- Job: last gear of a floor robot's brush drive. It turns the brush roller, which the owner removes for cleaning, while the gear stays in its case.
- z starts at the case's roller side and runs into the case.
- Bearings: two oiled bronze bushes, 12 mm bore from z = 0 to 4 and 4 mm bore from z = 13.7 to 17.7.
- Driven by a nylon idler: module 0.6, 38 teeth, 20 degrees, shifted -0.3, teeth from z = 9.5 to 13.5, 17.4 mm away. The gear must turn 1.9 times as fast as the idler.
- The roller ends in a 7 mm square stub with 1 mm corners. It enters 4 mm, tapering by 3 degrees a side, with a round nose 1.5 mm further in. It must tilt out by about 8 degrees without tools.
- 1,200 rpm; 0.045 N m, and 0.12 in a jam.
- Fine dust and hair arrive from the roller's side.
- 60,000 a year.

Acetal slides well in oiled bronze and pairs well with the nylon idler. Moulding joins gear, journals and socket in one piece.

The ratio asks for 20 teeth. They are shifted out by 0.3, to match the idler. In a jam they carry 0.12 N m / 6 mm = 20 N over 4 mm of width, about 22 MPa in bending.

The socket sits inside the large journal, which keeps the drive short. It is 7.3 mm square at its mouth and 7 mm deep. The 0.3 mm of play and the stub's taper let the roller tilt out. At the rounded corners about 1.2 mm of wall remains to the 11.9 mm journal; the bush supports it from outside.

Between large journal and teeth, a collar of 6.5 mm radius runs 0.2 mm behind the bush. At the other end the teeth stop 0.2 mm before the small bush, so the gear cannot wander. A round core hole behind the socket thins the middle. No hole passes right through, so no dust gets into the case by way of the socket.

CAD program (CadQuery, mm):

```python
"""Roller gear. Runs in two oiled bronze bushes."""

import math
import cadquery as cq

SLIM = 0.6  # degrees on ribs, bosses and cores
SHIFT = 0.3
BACKLASH = 0.06
STAGES = (0.5, 48), (0.6, 50), (0.8, 42)  # module and teeth of gears in the robot's wheel drives; this gear takes only the second module, 0.6
GEAR_END = 13.5
ROLLER_TEETH = 20
JOURNAL_D = 12
JOURNAL_L = 4
ROLLER_TEETH_Z = 9.1


def polar(r, degrees):
    return r * math.cos(math.radians(degrees)), r * math.sin(math.radians(degrees))


def lean(height, draft=SLIM):
    return abs(height) * math.tan(math.radians(draft))


def gear_outline(plane, module, teeth, shift):
    """Involute teeth of 20 degrees, one of them on +x."""
    pitch, pressure = module * teeth / 2, math.radians(20)
    base, tip, root = pitch * math.cos(pressure), pitch + module * (1 + shift), pitch - module * (1.25 - shift)
    involute = lambda a: math.tan(a) - a
    half = lambda r: math.degrees((math.pi / 2 + 2 * shift * math.tan(pressure) - BACKLASH / module) / teeth + involute(pressure) - involute(math.acos(min(base / r, 1))))
    foot = max(base, root + 0.1)
    middle = (foot + tip) / 2
    step = 360 / teeth
    outline = plane.moveTo(*polar(foot, -half(foot)))
    for k in range(teeth):
        a = k * step
        outline = (
            outline.threePointArc(polar(middle, a - half(middle)), polar(tip, a - half(tip)))
            .lineTo(*polar(tip, a + half(tip)))
            .threePointArc(polar(middle, a + half(middle)), polar(foot, a + half(foot)))
            .lineTo(*polar(root, a + half(foot)))
            .lineTo(*polar(root, a + step - half(foot)))
            .lineTo(*polar(foot, a + step - half(foot)))
        )
    return outline.close()


STUB = 7

r, teeth = JOURNAL_D / 2 - 0.05, ROLLER_TEETH_Z

toothed = gear_outline(cq.Workplane("XY", origin=(0, 0, teeth)), STAGES[1][0], ROLLER_TEETH, SHIFT).extrude(GEAR_END - teeth)

shaft = (
    cq.Workplane("XZ")
    .polyline([(0, 0), (r - 0.3, 0), (r, 0.3), (r, JOURNAL_L + 0.2), (r + 0.55, JOURNAL_L + 0.2), (r + 0.6, teeth), (1.96, teeth), (1.96, GEAR_END + 3.9), (1.66, GEAR_END + 4.2), (0, GEAR_END + 4.2)])
    .close()
    .revolve(360, (0, 0, 0), (0, 1, 0))
)

socket = (
    cq.Workplane("XY")
    .placeSketch(cq.Sketch().rect(STUB + 0.3, STUB + 0.3).vertices().fillet(0.9))
    .extrude(7, taper=SLIM)
)

core_end = GEAR_END - 1.8
core = (
    cq.Workplane("XZ")
    .polyline([(0, 7), (3.3 + lean(core_end - 7), 7), (3.3, core_end), (0, core_end)])
    .close()
    .revolve(360, (0, 0, 0), (0, 1, 0))
)

result = toothed.union(shaft).cut(socket).cut(core)
```
